Design the rear cover of a robotic mower's body. Behind it sits switchgear that needs air. Datum: the middle of the lower edge of the cover's flat face; the cover leans back by 5° going up, and heights run along its face.

- Two posts of 31.75 mm square tube lie against its inside and carry it, with M6 threads 143 mm to each side, 20 and 160 mm up.
- A tube of the frame crosses 1.5 to 4 mm behind it, from 183 to 215 mm up.
- The body's sides are 274 mm out, up to about 185 mm; above that they lean in by 31°. The roof overlaps the cover's outside from 277 mm up.
- Steered tyres swing close to the body's lower corners.
- Charge socket: 211 mm to the right, 56 mm up, with a 41 mm collar and four M4 screws on a 44 mm square.
- Range sensor: M18, in the middle, 116 mm up.
- Air openings: at least 120 cm² in all, none passing a 12.5 mm ball.
- Hosed down; hands touch its edges. 300 a year.

At 300 a year a pressed cover can't repay its tool, so this one is laser-cut from 1.52 mm DC01 and folded. Openings cost only cutting time.

The face is 494 mm wide and 284 mm high, and narrows with the body above 193 mm. Five edges are folded forward by 45°. These bevels stiffen the sheet and turn its raw edge away from hands. Along the leaning upper edges they are 24 mm long. Low down they are only 13 mm, because the tyres come close there at full lock. A round relief at each corner keeps the bends from tearing.

For air there are 131 holes of 12 mm, 148 cm² as cut. They stand in staggered rows at 22 mm, which leaves 10 mm of steel between them, and they keep clear of the screws, socket and sensor. Not all of them count: 17 lie against the posts and pass almost nothing, and the 17 of the top row face the frame's tube 2.3 mm behind, which leaves each about 0.87 cm². The other 97 give 110 cm², the top row 15 and the slot on the left 4. That makes some 129 cm², still above the 120 asked for.

The socket gets a 42 mm hole, the sensor 18.4 mm. There is also a 44 x 10 mm slot on the left. Cut edges are broken by 0.3 mm, then powder coated.

The part in CadQuery (millimetres):

```python
"""Tail panel.

The origin is the middle of the flat face's lower edge, on its outside. x runs to the machine's left, y up the face and z forward into the body.
"""

import math
import cadquery as cq

SKIN_T = 1.52
EDGE_BREAK = 0.3  # on the cut edges of sheet that a hand meets; blanks too large to tumble are brushed
CLEAR = {3: 3.4, 4: 4.5, 5: 5.5, 6: 6.6, 8: 9, 10: 11, 12: 13.5}  # clearance holes
SIDES = (-1, 1)
Z = cq.Vector(0, 0, 1)


def sin(degrees):
    return math.sin(math.radians(degrees))


def cos(degrees):
    return math.cos(math.radians(degrees))


def tan(degrees):
    return math.tan(math.radians(degrees))


BODY_Y, SHOULDER_Z, LEAN_IN = 274, 312, 31  # half width; above the shoulder the sides lean in
TAIL_FOOT, TAIL_LEAN, TAIL_HIGH, TAIL_BEVEL, TAIL_Y = (749, 128), 5, 284, 24, 266
TAIL_BEVEL_LOW = 13  # behind the tyres, which come close at full lock
VENT_D, VENT_PITCH, VENT_COLUMNS, VENT_ROWS, VENT_LOW = 12, 22, 17, 9, 40
TAIL_SENSOR_V, CHARGE_AT, TAIL_SLOT = 116, (211, 56), (-104, 78, 44, 10)  # on the tail: across, and up from its foot
TAIL_POST_Y, TAIL_SCREWS_V = 143, (20, 160)
SENSOR_HOLE = 18.4


def flange(a, b, t, r, angle, leg, flare=(0, 0)):
    """A flange folded up from the edge a-b of a plate (z = 0 to t, to the left of the edge); flare widens its tip."""
    along = (b - a).normalized()
    out = along.cross(Z)
    pivot = a + Z * (t + r)
    root = cq.Face.makeFromWires(cq.Wire.makePolygon([a, b, b + Z * t, a + Z * t], close=True))
    blade = cq.Face.makeFromWires(
        cq.Wire.makePolygon([a, a + out * leg - along * flare[0], b + out * leg + along * flare[1], b], close=True)
    )
    return cq.Workplane("XY").newObject([
        cq.Solid.revolve(root, angle, pivot, pivot - along),
        cq.Solid.extrudeLinear(blade, Z * t).rotate(pivot, pivot - along, angle),
    ])


def tray(outline, t, angle, legs, flares):
    """A plate with a flange on each edge of its outline that has a leg, and a round relief at each corner."""
    corners = [cq.Vector(*p) for p in outline]
    plate = cq.Sketch().polygon(outline + outline[:1]).push(outline).circle(t, mode="s").clean()
    body = cq.Workplane("XY").placeSketch(plate).extrude(t)
    for a, b, leg, flare in zip(corners, corners[1:] + corners[:1], legs, flares):
        if leg:
            way = (b - a).normalized()
            body = body.union(flange(a + way * t, b - way * t, t, t, angle, leg, flare))
    return body


TAIL_SCREWS = [(s * TAIL_POST_Y, v) for v in TAIL_SCREWS_V for s in SIDES]
CHARGE_HOLE, CHARGE_SCREWS = 42, [(-CHARGE_AT[0] + a * 22, CHARGE_AT[1] + b * 22) for a in SIDES for b in SIDES]


def tail_panel_blank():
    reach = TAIL_BEVEL * cos(45) + (2 * SKIN_T) * sin(45)  # of the bevels, across the panel
    half, knee = TAIL_Y - reach, (SHOULDER_Z + (BODY_Y - TAIL_Y) / tan(LEAN_IN) - TAIL_FOOT[1]) / cos(TAIL_LEAN) - reach * tan(LEAN_IN / 2)
    top = half - (TAIL_HIGH - knee) * tan(LEAN_IN) - 3
    face = [(-top, TAIL_HIGH), (-half, knee), (-half, 0), (half, 0), (half, knee), (top, TAIL_HIGH)]
    square, upper, lower = TAIL_BEVEL_LOW * cos(45) - 1, *[leg * cos(45) * tan(LEAN_IN / 2) for leg in (TAIL_BEVEL, TAIL_BEVEL_LOW)]
    flares = [(0, upper), (lower, square), (square, square), (square, lower), (upper, 0)]
    fittings = [(0, TAIL_SENSOR_V, 24), (-CHARGE_AT[0], CHARGE_AT[1], 46), *[(u, v, 16) for u, v in TAIL_SCREWS]]
    vents = [((i - (VENT_COLUMNS - 1 - j % 2) / 2) * VENT_PITCH, VENT_LOW + j * round(VENT_PITCH * cos(30)))
             for j in range(VENT_ROWS) for i in range(VENT_COLUMNS - j % 2)]
    vents = [(u, v) for u, v in vents if all(math.hypot(u - a, v - b) > room for a, b, room in fittings)
             and (abs(u + TAIL_SLOT[0]) > TAIL_SLOT[2] / 2 + 10 or abs(v - TAIL_SLOT[1]) > 14)]
    panel = tray(face, SKIN_T, 45, [TAIL_BEVEL, *[TAIL_BEVEL_LOW] * 3, TAIL_BEVEL, 0], [*flares, (0, 0)])
    openings = (
        cq.Workplane("XY")
        .pushPoints(vents).circle(VENT_D / 2)
        .pushPoints(TAIL_SCREWS).circle(CLEAR[6] / 2)
        .pushPoints([(0, TAIL_SENSOR_V)]).circle(SENSOR_HOLE / 2)
        .pushPoints([(-CHARGE_AT[0], CHARGE_AT[1])]).circle(CHARGE_HOLE / 2)
        .pushPoints(CHARGE_SCREWS).circle(CLEAR[4] / 2)
        .pushPoints([(-TAIL_SLOT[0], TAIL_SLOT[1])]).slot2D(*TAIL_SLOT[2:])
        .extrude(SKIN_T)
    )
    return panel.cut(openings)


blank = tail_panel_blank()
t = SKIN_T
holes = [VENT_D, TAIL_SLOT[3]]


def hand_meets(edge):
    """Whether an edge is a long cut one: round a vent or the slot, along the plate's top, or round a flange."""
    if edge.geomType() == "CIRCLE":
        return round(2 * edge.radius(), 1) in holes
    middle = edge.Center()
    across = abs(edge.tangentAt(0).x) > 0.999
    return edge.Length() > 3 * t and (middle.z > 2 * t or (across and middle.y > t))


result = blank.edges().filter(hand_meets).chamfer(EDGE_BREAK)
```
